Job: press on the back of a toothed rubber track, so that it wraps further round its drive pulley. Four per pool robot, 120,000 a year. Distances are from the chassis wall, outwards along the axis.

- It turns on a fixed plastic post, 16 mm across at the wall and 15.3 mm at its tip, 32 mm out. A cover closes the room at 32 mm.
- The track runs from 1.5 to 28.5 mm. Its lugs face the idler, 7 mm high, with their ends bevelled by 2.5 mm.
- The free track's lug tips pass 15.2 mm from the axis. The idler must push them out by about 3 mm to stretch the track.
- It is pushed onto the post by hand, from outside, with the track already in place.
- Track pull: 205 N at peak, bent by 78° round the idler; track speed 0.15 m/s.
- Runs in chlorinated water, with no grease.

The lug tips have to move from 15.2 mm to about 18 mm, which gives a roller 36 mm across. At peak it carries 2 x 205 x sin 39° = 258 N. Over a bore of 16 x 31 mm that is 0.5 MPa, at a low rubbing speed. Acetal runs wet against the post at that load without a separate bearing.

Pushing it in under a tight track is the awkward step. The inner end therefore starts at 16.6 mm radius and reaches full size in 3 mm. The lugs' bevelled ends open to 17.7 mm, so this edge gets under them and lifts the track as it slides in. Each track has two idlers, and both must be started under the lugs before either is pushed home. With one home, the lug tips at the other pass only about 12 mm from its axis, and their bevels open to less than 15 mm, too little for this edge.

The roller is 31 mm long, which covers the track and leaves 1 mm of end play. Its bore tapers with the post and keeps 0.3 mm of play on the diameter.

A deep groove from the inner end leaves two thin rings joined by a 2.5 mm web at the outer end. The walls stay even, so the injection moulded roller stays round. The track's load lies about 15 mm inward of the web and bends it there once a turn, and acetal cracks from sharp corners. Both corners at the groove's floor are therefore rounded to 1.25 mm, half the web's thickness.

The part in CadQuery (millimetres):

```python
"""Idler. z = 0 is its inner end, which stands 0 to 1 mm off the chassis wall; z runs outwards."""

from math import radians, tan
import cadquery as cq

DRAFT = 0.6
WALL = 2.5
CORNER_R = 1.25
IDLER_R = 18
IDLER_POST_D = 16
IDLER_LEAD = 3
RUNNING_PLAY = 0.3
CHASSIS_X = 167.5
RAIL_X = 199.5


def lean(height, draft=DRAFT):
    return abs(height) * tan(radians(draft))


width, bore = RAIL_X - CHASSIS_X - 1, (IDLER_POST_D + RUNNING_PLAY) / 2
slope = lean(width)
idler = (
    cq.Workplane("XZ")
    .polyline([(bore, 0.8), (bore + 0.8, 0), (bore + 2.1, 0), (bore + 2.1 + slope, width - WALL), (IDLER_R - 2.3 - slope, width - WALL), (IDLER_R - 2.3, 0),
               (IDLER_R - 1.4, 0), (IDLER_R, IDLER_LEAD), (IDLER_R - slope, width), (bore - slope, width)])
    .close()
    .revolve(360, (0, 0), (0, 1))
    # the groove's floor, where the web bends once a turn
    .edges("%CIRCLE")
    .filter(lambda e: abs(e.Center().z - (width - WALL)) < 0.1)
    .fillet(CORNER_R)
)

result = idler
```
